How does the left tail panel get on and off its boom? That is this part. Datum: the boom's axis at the panel's leading edge; sizes run aft.

The boom is a 50 mm thin aluminium tube that ends 115 aft. The panel slides on from behind and swings 20 degrees to lock. A 4 mm pin, 95 aft and 10 degrees inboard of the boom's top when locked, runs in the boom's L-shaped slot. No play may remain in flight.

The panel leaves the boom inward and up at 35.5 degrees. It has a symmetric 230 mm section, 23 mm thick inside its skins, which begin 36 mm from the boom's axis. Its 12 mm spar lies 58 aft and begins 28 mm from the axis. A 3 mm servo lead leaves the boom's open end and enters the panel 132 aft.

The panel carries up to 60 N square to its face, and its far end is held too. 100 a year.

Sliding on by hand needs clearance, and flight allows none, so the socket is loose to fit and is then pinched. The bore is 50.4 mm. A 3 mm slit opposite the panel runs to 100 aft, and two M4 screws in lugs close it. Taking up 0.4 mm of diameter uses 1.3 mm of the slit. A cross cut at its end frees the clamping band from the stiff rear.

PA12 powder printing makes tube, panel root and tail cone as one piece. The wall is 2.8 mm round the boom and 1.5 in the cone, which fairs the boom's end and leaves room for the lead to turn into a 10 mm way.

The socket covers 135 mm of boom, up to a lip that stops it. A conical boss backs the lock pin. Toward the panel a block of the same section plugs 9 mm into the skins, hollowed to 1.2 mm walls, and holds 17 mm of the spar. Hexagon pockets keep the nuts from turning.

CAD program (FreeCAD, mm):

```python
"""Left tail socket. Slides over the boom's end, locks by its pin, and carries the panel. Two screws across its slit pinch it on the boom, and leave no play.
x runs out along the panel, y aft and z square to the panel's face, so the boom's top lies 35.5 degrees from z toward x."""

import math
import FreeCAD as App
import Part
from FreeCAD import Vector

BOOM_X = 630
TAIL_RISE = 450
BOND = 0.18  # glue line between two half shells
GLUE = 0.15  # glue line between a skin and what lies in it
SLIP = 0.2  # play of tubes and tenons in cut holes
CLEAR = {3: 3.4, 4: 4.5, 5: 5.5}  # clearance holes
SKIN = 0.8  # of wing, tail and control surfaces
PLUG_DEPTH = 9  # of end fittings in a skin
BOOM_D = 50
SLEEVE_BORE = BOOM_D + 0.4
TAIL_CHORD, TAIL_HALF, TAIL_CREST = 230, 11.5, 0.3
TAIL_SKIN = (36, 748)
TAIL_SPAR_Y = 58
TAIL_SPAR_D = 12
TAIL_SPAR = (28, 757)
SOCKET_WALL, CONE_WALL, SOCKET_Y, SOCKET_DEPTH = 2.8, 1.5, (-20, 250), 115
BAYONET_Y, BAYONET_TURN, BAYONET_PIN = 95, 20, 4
PINCH_YS, PINCH_X, PINCH_LUG, PINCH_NUT = (-8, 78), -31.5, (12, 16), (7.2, 3)  # the lugs: diameter and height; the nut's pocket
SLIT, SLIT_END, SLIT_RELIEF = 3, 100, (2, -12)  # the cross cut at its end: width, and how far it reaches
TAIL_WAY_Y = 132
TAIL_SLOPE = math.degrees(math.atan2(TAIL_RISE, BOOM_X))


def where(inside, low, high):
    """The last value from low toward high at which inside() holds."""
    for _ in range(36):
        middle = (low + high) / 2
        low, high = (middle, high) if inside(middle) else (low, middle)
    return low


def rise(y):
    """How far the skin's inside stands off the chord plane, above and below."""
    v, c = y / TAIL_CHORD, TAIL_CREST
    return BOND / 2 + (TAIL_HALF * (v / c) ** 0.5 * ((1 - v) / (1 - c)) ** (0.5 * (1 - c) / c) if 0 < v < 1 else 0)


def level(y, side):
    """z of the surface that lies a glue line within the skin's inside, above (side 1) or below (side -1)."""
    slope = (rise(y + 0.05) - rise(y - 0.05)) / 0.1
    return side * (rise(y) - GLUE * math.hypot(1, slope))


def spot(x, t, side):
    """From the leading edge (t = 0) to the trailing edge (t = 1), in steps that close up toward both."""
    y = TAIL_CHORD * (1 - math.cos(3 * t)) / (1 - math.cos(3))
    return Vector(x, y, side * rise(y))


def skin_line(x, side, wall, count=28):
    """Points along a skin's outside at one station."""
    def outward(t):
        chord = Vector(0, 0, side * (1 - 2 * t)) if t in (0, 1) else spot(x, t + 1e-4, side) - spot(x, t - 1e-4, side)
        chord.normalize()
        return Vector(1, 0, 0).cross(chord) * side

    inside = [spot(x, k / count, side) for k in range(count + 1)]
    aft = outward(1)
    ways = [*(outward(k / count) for k in range(count)), outward(1 - 0.1 / count) + aft * 0.4, aft / 0.8]  # the last two bevel the trailing edge
    return [p + w * wall for p, w in zip([*inside, inside[-1]], ways)]


def curve(points):
    spline = Part.BSplineCurve()
    spline.interpolate(Points=points, Parameters=[float(k) for k in range(len(points))])
    return spline


def loop(*runs):
    """A closed outline: a curve through each run of points, and straight lines from run to run."""
    edges = []
    for run, following in zip(runs, [*runs[1:], runs[0]]):
        if len(run) > 2:
            edges.append(curve(run).toShape())
        edges.append(Part.makeLine(run[-1], following[0]))
    return Part.Wire(edges)


def aerofoil(x):
    """The outside of a panel at x."""
    upper, lower = (skin_line(x, side, SKIN) for side in (1, -1))
    return loop(upper[:-1], upper[-1:], lower[-1:], lower[-2::-1])


def rib_line(x):
    """Points along the top and back along the bottom of what fits in the skins at x; nose and tail stop short of the glue beads."""
    crest = TAIL_CREST * TAIL_CHORD
    front = where(lambda y: rise(y) < 3, 0, crest)
    back = where(lambda y: 2 * rise(y) > 6, crest, TAIL_CHORD)
    start, end = (where(lambda t: spot(x, t, 1).y < y, 0, 1) for y in (front, back))
    ys = [spot(x, start + (end - start) * k / 20, 1).y for k in range(21)]
    return [Vector(x, y, level(y, 1)) for y in ys], [Vector(x, y, level(y, -1)) for y in ys[::-1]]


def plug(x0, x1):
    """What fills a panel from x0 to x1."""
    return Part.makeLoft([loop(*rib_line(x)) for x in (x0, x1)], True, True)


def windows(x, spans, web=4):
    """Lightening windows that follow a rib's outline, with rounded corners."""
    faces = []
    for y0, y1 in spans:
        top, bottom = ([Vector(x, y, level(y, side) - side * web) for y in (y0 + (y1 - y0) * k / 4 for k in range(5))] for side in (1, -1))
        radius = min(6, *(0.35 * (a.z - b.z) for a, b in zip(top, bottom)))
        halves = []
        for points, side in ((top, 1), (bottom, -1)):
            spline = curve(points)
            line = spline.toShape()

            def centre(u):
                way = line.tangentAt(u)
                return line.valueAt(u) + Vector(0, way.z, -way.y) * (side * radius)

            u0 = where(lambda u: centre(u).y < y0 + radius, 0, 2)
            u1 = where(lambda u: centre(u).y > y1 - radius, 4, 2)
            arcs, feet = [], []
            for u, y in ((u0, y0), (u1, y1)):
                c, p = centre(u), line.valueAt(u)
                foot = Vector(x, y, c.z)
                half = (p - c) + (foot - c)
                half.normalize()
                arcs.append(Part.Arc(p, c + half * radius, foot).toShape())
                feet.append(foot)
            halves.append((spline.toShape(u0, u1), arcs, feet))
        (upper, upper_arcs, upper_feet), (lower, lower_arcs, lower_feet) = halves
        faces.append(Part.Face(Part.Wire([
            upper, upper_arcs[1], Part.makeLine(upper_feet[1], lower_feet[1]), lower_arcs[1],
            lower, lower_arcs[0], Part.makeLine(lower_feet[0], upper_feet[0]), upper_arcs[0]])))
    return faces


def turned(points, tip):
    """Revolves an outline about y. An arc leaves its last point along y and ends at the tip."""
    points, tip = [Vector(*p) for p in points], Vector(*tip)
    start = points[-1]
    dx, dy = start.x - tip.x, tip.y - start.y
    radius = (dx ** 2 + dy ** 2) / (2 * dx)
    half = math.asin(dy / radius) / 2
    middle = Vector(start.x - radius * (1 - math.cos(half)), start.y + radius * math.sin(half), 0)
    outline = Part.makePolygon([tip, *points])
    face = Part.Face(Part.Wire([*outline.Edges, Part.Arc(start, middle, tip).toShape()]))
    return face.revolve(Vector(0, 0, 0), Vector(0, 1, 0), 360)


def lug(y):
    """A pinch lug, round at its outer end."""
    half, z = PINCH_LUG[0] / 2, -PINCH_LUG[1] / 2
    inner = PINCH_X + PINCH_LUG[0]
    a, b = Vector(PINCH_X, y + half, z), Vector(PINCH_X, y - half, z)
    sides = Part.makePolygon([b, Vector(inner, y - half, z), Vector(inner, y + half, z), a])
    end = Part.Arc(a, Vector(PINCH_X - half, y, z), b).toShape()
    return Part.Face(Part.Wire([*sides.Edges, end])).extrude(Vector(0, 0, PINCH_LUG[1]))


def nut_pocket(y):
    corner = PINCH_NUT[0] / 2 / math.cos(math.pi / 6)
    angles = [math.radians(90 + 60 * k) for k in range(6)]
    points = [Vector(PINCH_X + corner * math.cos(a), y + corner * math.sin(a), -PINCH_LUG[1] / 2) for a in angles]
    return Part.Face(Part.makePolygon([*points, points[0]])).extrude(Vector(0, 0, PINCH_NUT[1]))


SOCKET_POCKETS = ((5, 49), (67, 123), (141, 205))
POCKET_WALL = 1.2
BAYONET_AT = Vector(0, BAYONET_Y, 0)
BAYONET_ANGLE = math.radians(TAIL_SLOPE + BAYONET_TURN / 2)
BAYONET_WAY = Vector(math.sin(BAYONET_ANGLE), 0, math.cos(BAYONET_ANGLE))  # points out along the locked pin

bore, r, (front, back) = SLEEVE_BORE / 2, SLEEVE_BORE / 2 + SOCKET_WALL, SOCKET_Y

socket = Part.Face(aerofoil(1)).extrude(Vector(TAIL_SKIN[0] - GLUE - 1, 0, 0))
socket = socket.fuse(plug(TAIL_SKIN[0] - 1, TAIL_SKIN[0] + PLUG_DEPTH)).removeSplitter()
socket = socket.cut([face.extrude(Vector(30, 0, 0)) for face in windows(r + 1, SOCKET_POCKETS, POCKET_WALL)])

sleeve = turned([(0, back, 0), (0, front, 0), (r - 1.2, front, 0), (r, front + 8, 0), (r, SOCKET_DEPTH + 10, 0)], (2.5, back, 0))
socket = socket.fuse(sleeve).removeSplitter()
socket = socket.fuse(Part.makeCone(8, 5, 7.5, BAYONET_AT + BAYONET_WAY * bore, BAYONET_WAY)).removeSplitter()
socket = socket.fuse([lug(y) for y in PINCH_YS]).removeSplitter()

socket = socket.cut(turned([(0, back - 5, 0), (0, front, 0), (bore + 0.5, front, 0), (bore, front + 1.5, 0), (bore, SOCKET_DEPTH, 0),
                            (bore - 2, SOCKET_DEPTH, 0), (bore - 2, SOCKET_DEPTH + 3, 0), (r - CONE_WALL, SOCKET_DEPTH + 10, 0)], (2.9, back - 5, 0)))
socket = socket.cut(Part.makeCylinder((BAYONET_PIN + SLIP) / 2, 2 * r, BAYONET_AT, BAYONET_WAY))
socket = socket.cut(Part.makeCylinder((TAIL_SPAR_D + SLIP) / 2, 30, Vector(TAIL_SPAR[0], TAIL_SPAR_Y, 0), Vector(1, 0, 0)))
socket = socket.cut(Part.makeCylinder(5, 60, Vector(0, TAIL_WAY_Y, 0), Vector(1, 0, 0)))
socket = socket.cut(Part.makeBox(BOOM_D, SLIT_END - front, SLIT, Vector(SLIT_RELIEF[1] - BOOM_D, front, -SLIT / 2)))
socket = socket.cut(Part.makeBox(BOOM_D, SLIT_RELIEF[0], 2 * BOOM_D, Vector(SLIT_RELIEF[1] - BOOM_D, SLIT_END - SLIT_RELIEF[0] / 2, -BOOM_D)))
for y in PINCH_YS:
    socket = socket.cut(Part.makeCylinder(CLEAR[4] / 2, 2 * PINCH_LUG[1], Vector(PINCH_X, y, -PINCH_LUG[1])))
    socket = socket.cut(nut_pocket(y))

result = socket.removeSplitter()
Part.show(result)
```
